One hand must lock and free a 60 × 43 mm connector hood by swinging this part through 45°, with at most 40 N. It turns on two 5.5 mm journals, each 29.6 to 32.8 mm from the middle, and acts on a 5 mm peg at each end of the hood, 15.5 mm straight above the journals' axis when locked; there it must stay shut by itself against a seal that lifts the hood with 125 N, and the hood can sink only 0.55 mm below that place. Open, it lands on a single rib at one end, 9.5 mm out from the axis and 8.1 mm below it, and an 80 N push at either end of travel must do no harm; there is 58 mm of room beside the axis, among oil and coolant, and 100,000 are made a year.

Two pegs and one hand call for a single piece that spans the hood: two cheeks joined by a bar, pierced and bent from 1.5 mm C45 strip in a progressive die.

Each hook's edge leans 10°, so the peg passes a dead centre 15.5 × (1 − cos 10°) = 0.24 mm below its locked place. The seal then holds the lever shut without a spring. The hook's lower lip lies 0.8 mm under the peg, which lets it pass.

The tab reaches 50 mm from the axis and needs an estimated 23 N, still to be tested. An 80 N push at its tip, 12.8 mm from the bar, bends the 31 mm wide root to 80 × 12.8 / (31 × 1.5² / 6) = 88 MPa. The open stop holds only one cheek, so the push also twists the bar; the strip is therefore hardened and tempered after bending. Ten raised dimples give an oily thumb some grip.

The model, in FreeCAD:

```python
"""Lever."""

import math

import FreeCAD as App
import Part
from FreeCAD import Vector

RIM_Z = 28
PIVOT_Z = 20
PEG_D = 5
PEG_Z = 7.5
LEVER_T, LEVER_W, LEVER_BEND = 1.5, 65.2, 3
BAR_Y, BAR_LOW, BAR_TOP = -30, 12, 21.5
TAB_W, TAB_L, TAB_R, TAB_BEND, TAB_ANGLE = 31, 10, 5, 2.3, 86
TAB_Z, RAMP_L, RAMP_R = 22, 2.5, 8  # the bar's edge sweeps up into the tab
EYE_R, CHEEK_TOP = 7, 26
DIMPLE_D, DIMPLE_H, DIMPLE_Y, DIMPLE_GRID = 1.8, 0.35, 5.2, (5.3, 4.8, 5, 2)
OVER_CENTRE = 10
HOOK_L = 11
HOOK_R = 3
LIP_GAP = 0.8  # under the peg, so that it passes the hook's lip at dead centre with its coat on
CHEEK_HOLE_AT, CHEEK_HOLE_D = (-2.5, 8), 3.5
JOURNAL_D = 5.5
PLAY = 0.2
PEG_REACH = RIM_Z + PEG_Z - PIVOT_Z
CHEEK_Y = BAR_Y + LEVER_BEND + LEVER_T
LOWER_EDGE = [(CHEEK_Y, BAR_LOW), (-3, -EYE_R)]
X_AXIS = Vector(1, 0, 0)


def outline(*corners):
    """A face through corners (x, y) or (x, y, radius)."""
    points = [Vector(c[0], c[1], 0) for c in corners]
    bends = []
    for i, corner in enumerate(corners):
        p = points[i]
        if len(corner) == 2:
            bends.append([p])
            continue
        radius = corner[2]
        a = (points[i - 1] - p).normalize()
        b = (points[(i + 1) % len(points)] - p).normalize()
        half = a.getAngle(b) / 2
        reach = radius / math.tan(half)
        middle = p + (a + b).normalize() * (radius / math.sin(half) - radius)
        bends.append([p + a * reach, middle, p + b * reach])
    edges = []
    for i, bend in enumerate(bends):
        if len(bend) == 3:
            edges.append(Part.Arc(*bend).toShape())
        edges.append(Part.LineSegment(bend[-1], bends[(i + 1) % len(bends)][0]).toShape())
    return Part.Face(Part.Wire(edges))


def plate(face):
    """The sheet with that face as its middle."""
    return face.translated(Vector(0, 0, -LEVER_T / 2)).extrude(Vector(0, 0, LEVER_T))


def bar_section():
    """Plan of the bar, with its bends into the cheeks."""
    outer, inner, end = LEVER_W / 2, LEVER_W / 2 - LEVER_T, CHEEK_Y + 1
    return outline((-outer, end), (-outer, BAR_Y, LEVER_BEND + LEVER_T),
                   (outer, BAR_Y, LEVER_BEND + LEVER_T), (outer, end),
                   (inner, end), (inner, BAR_Y + LEVER_T, LEVER_BEND),
                   (-inner, BAR_Y + LEVER_T, LEVER_BEND), (-inner, end))


def cheek():
    """A cheek of the lever in (y, z): the eye round the pivot, and the hook, whose straight edge is the cam."""
    r, lean = PEG_D / 2, math.radians(OVER_CENTRE)
    throat = PEG_REACH + r / math.cos(lean)
    lip, back = PEG_REACH - r - LIP_GAP, EYE_R + 0.5
    return outline(LOWER_EDGE[0], (*LOWER_EDGE[1], EYE_R), (back, -EYE_R, EYE_R), (back, EYE_R, 8), (2, lip, 2),
                   (-r, lip, r), (-r, throat + r * math.tan(lean), r),
                   (HOOK_L, throat - HOOK_L * math.tan(lean), HOOK_R),
                   (HOOK_L, CHEEK_TOP, 6), (-10, CHEEK_TOP, 20), (CHEEK_Y + 2, BAR_TOP, 8), (CHEEK_Y, BAR_TOP))


def tab_root():
    """The middle of the bar in (x, z), up to the tab's bend."""
    w = TAB_W / 2
    right = [(w + 2 * RAMP_L, BAR_LOW), (w + 2 * RAMP_L, BAR_TOP), (w + RAMP_L, BAR_TOP, RAMP_R), (w, TAB_Z)]
    return outline(*right, *[(-x, *rest) for x, *rest in reversed(right)])


def lever_tab():
    """Plan of the thumb tab, from the end of its bend."""
    return outline((-TAB_W / 2, 0), (-TAB_W / 2, -TAB_L, TAB_R), (TAB_W / 2, -TAB_L, TAB_R), (TAB_W / 2, 0))


def dimples(z):
    """The grid of dimples on the tab, standing on height z."""
    dx, dy, nx, ny = DIMPLE_GRID
    return [Part.makeCone(DIMPLE_D / 2 + DIMPLE_H, DIMPLE_D / 2, DIMPLE_H,
                          Vector((i - (nx - 1) / 2) * dx, (j - (ny - 1) / 2) * dy - DIMPLE_Y, z))
            for i in range(nx) for j in range(ny)]


x, y = (LEVER_W - LEVER_T) / 2, BAR_Y + LEVER_T / 2
hinge = Vector(0, BAR_Y - TAB_BEND, TAB_Z)
root = App.Placement(Vector(0, y, TAB_Z), App.Rotation(X_AXIS, -90))
tab = App.Placement(Vector(0, 0, 0), App.Rotation(X_AXIS, TAB_ANGLE), hinge) * root

bar = bar_section().translated(Vector(0, 0, BAR_LOW)).extrude(Vector(0, 0, BAR_TOP - BAR_LOW))

side = plate(cheek()).cut([
    Part.makeCylinder((JOURNAL_D + PLAY) / 2, LEVER_T, Vector(0, 0, -LEVER_T / 2)),
    Part.makeCylinder(CHEEK_HOLE_D / 2, LEVER_T, Vector(*CHEEK_HOLE_AT, -LEVER_T / 2)),
])
to_yz = App.Rotation(Vector(1, 1, 1), 120)  # x to y, y to z
cheeks = [side.transformed(App.Placement(Vector(at, 0, 0), to_yz).toMatrix()) for at in (-x, x)]

middle = plate(tab_root()).transformed(App.Placement(Vector(0, y, 0), App.Rotation(X_AXIS, 90)).toMatrix())

bend = Part.Face(Part.makePolygon([
    Vector(-TAB_W / 2, BAR_Y, TAB_Z),
    Vector(TAB_W / 2, BAR_Y, TAB_Z),
    Vector(TAB_W / 2, BAR_Y + LEVER_T, TAB_Z),
    Vector(-TAB_W / 2, BAR_Y + LEVER_T, TAB_Z),
    Vector(-TAB_W / 2, BAR_Y, TAB_Z),
])).revolve(hinge, X_AXIS, TAB_ANGLE)

thumb = plate(lever_tab()).multiFuse(dimples(LEVER_T / 2)).cut(dimples(-LEVER_T / 2))
thumb = thumb.transformed(tab.toMatrix())

result = bar.multiFuse([*cheeks, middle, bend, thumb]).removeSplitter()
Part.show(result)
```
